The brass holder of a welding gun's upper arm is clamped between two steel cheeks, with a laminate sheet on each side of it, and this piece fills the 13 mm left between sheet and cheek. From the middle of the holder's clamped face, which is 92 mm long and 72 mm high, four 12 mm steel sleeves pass through at 19 mm to the rear and 36 mm to the front, each 25 mm up and down; the sheet is 98 × 78 mm and must keep 3 mm of bare edge all round as insulation. Screws in the sleeves press the stack together with 100 kN, and friction has to carry 1,030 N m of arm load; 240 a year.

Friction does the holding, so this piece must pass the clamping force evenly and stay flat. I make it a solid plate, milled from aluminium 6061-T6 with both faces parallel at 13 mm. If the faces weren't parallel, one edge of the laminate would take most of the load.

The outline is 92 × 72 mm, the same as the holder's clamped face. A smaller plate would leave part of the sheet unsupported, and a larger one would use up the 3 mm of bare laminate that separates live brass from the frame. Over the area left by the holes, 100,000 / 6,160 is 16 MPa, which aluminium carries easily at a third of steel's weight.

The four holes are 12.2 mm, clear of the sleeves, so that the sleeves locate in the cheeks and not here. The corners have a 2 mm radius.

The part in CadQuery (millimetres):

```python
"""Holder spacer."""

import cadquery as cq

MOVING_Y = 32
FIXED_Y = 45
HOLDER_STEP = 150
HOLDER_REAR = 58
TAIL_OUTER = 34
TAIL_INNER = 38
HOLDER_BOLTS = [(x, 2 + s * 25) for x in (85, 140) for s in (-1, 1)]  # x, and inward from the arm's axis
SLEEVE_D = 12


def about(origin, points):
    """Points of the gun's side view, measured from a piece's origin."""
    return [(p[0] - origin[0], p[1] - origin[1]) for p in points]


TAIL_MIDDLE = ((HOLDER_REAR + HOLDER_STEP) / 2, (TAIL_INNER - TAIL_OUTER) / 2)
SPACER_T = FIXED_Y - MOVING_Y
thickness = SPACER_T
hole = SLEEVE_D + 0.2
overhang = 0

result = (
    cq.Workplane("XY")
    .rect(HOLDER_STEP - HOLDER_REAR + 2 * overhang, TAIL_OUTER + TAIL_INNER + 2 * overhang)
    .extrude(thickness)
    .edges("|Z")
    .fillet(2)
    .faces(">Z")
    .workplane(origin=(0, 0, thickness))
    .pushPoints(about(TAIL_MIDDLE, HOLDER_BOLTS))
    .hole(hole)
)
```
